The pressure tube of a vehicle damper, which also carries the spring's adjusting collar. Heights are from its lower end face.

- Bearing housing, 66.9 mm, from 12 to 31 mm, pushed in from below. Its O-ring, centred at 21 mm, measures 68.2 mm outside before it is squeezed into a 67 mm bore.
- The housing rests on a DIN 472 ring, 67 x 2.5, whose upper face is at 12 mm. Oil pushes it down with 22 kN.
- A 71 mm flange presses on the lower end face with 12 kN.
- Parts inside reach 64.8 mm across; oil flows round them.
- Top end at 289 mm. A cap screws on from 267 to 280 mm, thread 76.2 mm x 14 per inch, and seals by an O-ring at 285 mm in a 73 mm bore.
- Collar on the same thread, 19 mm tall, lower edge between 212 and 248 mm, 17 kN.
- Spring bore outside: 86.5 mm.
- 70 bar, grit and water; 1,500 a year.

The tube must hold 70 bar, carry a thread and let a large O-ring in unhurt. I turn it from extruded 6061-T6 tube and hard anodise it against grit and the collar's rubbing.

The bore is 66 mm, opening to 67 mm for the housing. The thinnest pressurised wall is at the top nose, 72.9 mm outside: 7 x 33 / 3.45 = 67 MPa.

The O-ring is wider than its bore and also has to cross the circlip's groove. So there are two 15° lead-ins, 3 mm long with rounded edges, one at the mouth and one just above the groove. Each opens to 68.6 mm, wider than the ring's 68.2. The groove's lower flank stays square, since it carries the 22 kN at 68 MPa.

The flange bears on about 209 mm² of end face, at 57 MPa. The thread runs down to 85 mm, well past the collar's range.

The part in FreeCAD (millimetres):

```python
"""Outer body."""

from math import radians, tan

import FreeCAD as App
import Part
from FreeCAD import Vector

SLIP = 0.1
RAMP_L, RAMP_ANGLE, RAMP_EDGE, RAMP_BLEND = 3, 15, 0.3, 2  # ISO 3601-2 lead-ins for the bearing housing's O-ring
BODY_GROOVE_D, BODY_GROOVE_W = 70, 2.65
BODY_D, BODY_L, BODY_PLAIN_D, BODY_PLAIN_L, BODY_END_D = 76.2, 289, 76, 85, 72
BODY_BORE, BODY_NOSE_D, BODY_NOSE_L = 66, 73, 8  # the nose seals in the cap
HOUSING_D, HOUSING_SEAT_L, BODY_RING_Z = 67, 33, 9.5
BODY_RAMP_Z = BODY_RING_Z + BODY_GROOVE_W  # a second lead-in, on the unloaded flank of the circlip's groove

nose = BODY_L - BODY_NOSE_L
nose_d, nose_chamfer = BODY_NOSE_D - SLIP, 0.8
mouth = HOUSING_D + 2 * RAMP_L * tan(radians(RAMP_ANGLE))

# (diameter, height) corners, up the outside and back down the bore
corners = [
    (mouth, 0), (BODY_END_D, 0), (BODY_PLAIN_D, 9), (BODY_PLAIN_D, BODY_PLAIN_L - 0.6), (BODY_D, BODY_PLAIN_L),
    (BODY_D, nose - 1.5), (nose_d, nose), (nose_d, BODY_L - nose_chamfer), (nose_d - 2 * nose_chamfer, BODY_L),
    (BODY_BORE, BODY_L), (BODY_BORE, HOUSING_SEAT_L + 1), (HOUSING_D, HOUSING_SEAT_L),
    (HOUSING_D, BODY_RAMP_Z + RAMP_L), (mouth, BODY_RAMP_Z),
    (BODY_GROOVE_D, BODY_RAMP_Z), (BODY_GROOVE_D, BODY_RING_Z), (HOUSING_D, BODY_RING_Z),
    (HOUSING_D, RAMP_L),
]


def is_ring(edge, d, heights):
    """Whether an edge is circular, has diameter d and lies at one of the heights."""
    curve = edge.Curve
    return (
        isinstance(curve, Part.Circle)
        and abs(curve.Radius - d / 2) < 1e-3
        and any(abs(curve.Center.z - z) < 1e-3 for z in heights)
    )


points = [Vector(d / 2, 0, z) for d, z in corners]
profile = Part.Face(Part.makePolygon(points + points[:1]))
body = profile.revolve(Vector(0, 0, 0), Vector(0, 0, 1), 360)

# rounded edges of the lead-ins
body = body.makeFillet(RAMP_EDGE, [e for e in body.Edges if is_ring(e, mouth, (0, BODY_RAMP_Z))])
body = body.makeFillet(
    RAMP_BLEND, [e for e in body.Edges if is_ring(e, HOUSING_D, (RAMP_L, BODY_RAMP_Z + RAMP_L))]
)

result = body
Part.show(result)
```
